Gas enters a ring channel in an ion source at one point, but has to leave it evenly all the way round. The part needed is the channel's lid, which also meters the flow.

- The channel lies between radii 17.5 and 22.5 mm and is 5 mm deep below the lid's seat. Its inlet is at radius 20, 315°.
- The seat lies between a 24 mm boss and a 47 mm counterbore.
- Two tapped 4-40 holes in the seat, at radius 15, 45° and 225°; the screw heads are 2.84 mm high.
- Above, a plate with twelve gas holes at radius 17 hangs 6 mm over the seat. Keep screws and lid 1 mm clear of it.
- Flow 10 to 50 sccm. Flakes may come along, so no opening under 1.5 mm.
- Vacuum, several hundred degrees, beside a magnet: nonmagnetic.
- Must come off for cleaning. 150 a year.

A flat ring does this, cut by laser from 1 mm 304 sheet. With the screw heads it reaches 3.84 mm above the seat, well under the plate.

Four 1.6 mm orifices at radius 19 open over the channel. Each has an area of 2.0 mm², against 25 mm² for the channel's section, so gas runs round the ring more easily than it leaves, and the four get nearly equal shares. They sit at 0°, 90°, 180° and 270°. The two nearest the inlet are both 45° from it, so neither is favoured.

At 1.6 mm they are above the limit for flakes and wider than the sheet is thick, which suits the laser.

The ring is 46.7 mm outside and 24.4 mm inside, so it drops into its seat with 0.3 to 0.4 mm of play. Two 3.2 mm holes take the screws.

The part in FreeCAD (millimetres):

```python
"""Baffle. The lid of the gas channel; its orifices share the flow out evenly under the gas holes of the plate above."""

import FreeCAD as App
import Part
from FreeCAD import Vector
from math import cos, radians, sin

NO4_CLEAR = 3.2
BAFFLE_R, BAFFLE_ANGLES = 15, (45, 225)
BAFFLE_D, BAFFLE_BORE, BAFFLE_T = 46.7, 24.4, 1
ORIFICES, ORIFICE_R, ORIFICE_D = 4, 19, 1.6


def spots(r, *angles):
    return [(r * cos(radians(a)), r * sin(radians(a))) for a in angles]


def discs(d, z0, z1, at=((0, 0),)):
    return [Part.makeCylinder(d / 2, z1 - z0, Vector(x, y, z0)) for x, y in at]


baffle = discs(BAFFLE_D, 0, BAFFLE_T)[0]
holes = discs(BAFFLE_BORE, -1, BAFFLE_T + 1)
holes += discs(NO4_CLEAR, -1, BAFFLE_T + 1, spots(BAFFLE_R, *BAFFLE_ANGLES))
orifice_angles = [i * 360 / ORIFICES for i in range(ORIFICES)]
holes += discs(ORIFICE_D, -1, BAFFLE_T + 1, spots(ORIFICE_R, *orifice_angles))

result = baffle.cut(holes)
Part.show(result)
```
